This bracket hangs a small brushless motor in a shaker's chassis and lets it move to tighten the drive belt. Positions in mm from the motor's axis at mid-travel; heights from the chassis's underside.
- The motor, 42 in diameter and about 140 g, stands up through an opening in the chassis with its mounting face at height 0. That face has a boss 16 in diameter and 2 high, pointing down, and four M3 threads at 45° on a 25 mm circle.
- The chassis has M4 threads at (±31, ±16), reached from below.
- Travel: 2.5 each way along y.
- The motor's leads come down through the chassis between x 40 and 51, within y ±8.
- The motor pulley's 16 mm hub starts 3.5 below the chassis.
- Torque is at most 19 N mm.
- 2,000 a year, fitted and removed from below.

A flat plate does the whole job: 76 x 52 mm of 2 mm DC01 steel, laser cut, tumbled and zinc plated.

The thickness equals the height of the motor's boss, so the boss ends flush and the pulley's hub keeps 1.5 mm of clearance. A 3 mm plate would leave 0.5 mm. The boss sits in a 16.3 mm hole, which centres the motor, and four 3.4 mm holes take its M3 screws.

Belt tension is set by four slots, 4.5 mm wide with 5 mm between end centres, over the chassis's threads. They all run along y, so the motor moves toward or away from the driven shaft and stays square to it. At least 4.7 mm of steel is left between slots and edges.

The plate ends at x 38, so the leads pass beside it and the motor can be taken out below together with them.

The part in OpenSCAD (millimetres):

```openscad
// Motor plate.

$fn = 96;

M3_CLEAR = 3.4;
M4_CLEAR = 4.5;
SHEET = 2;
MOTOR_BOSS = 16;
MOTOR_PCD = 25;
MOTOR_HOLES = [for (a = [45, 135, 225, 315]) MOTOR_PCD / 2 * [cos(a), sin(a)]];
MOTOR_SLOTS = [for (x = [-31, 31], y = [-16, 16]) [x, y]];
TENSION = 5;  // the motor slides to tighten the belt

module rounded_rectangle(width, height, r) {
    offset(r) square([width - 2 * r, height - 2 * r], center = true);
}

module slot(length, d) {
    hull()
        for (y = [-length / 2, length / 2])
            translate([0, y]) circle(d = d);
}

translate([0, 0, -SHEET])
    linear_extrude(SHEET)
        difference() {
            rounded_rectangle(76, 52, 4);
            circle(MOTOR_BOSS / 2 + 0.15);
            for (p = MOTOR_HOLES)
                translate(p) circle(d = M3_CLEAR);
            for (p = MOTOR_SLOTS)
                translate(p) slot(TENSION, M4_CLEAR);
        }
```
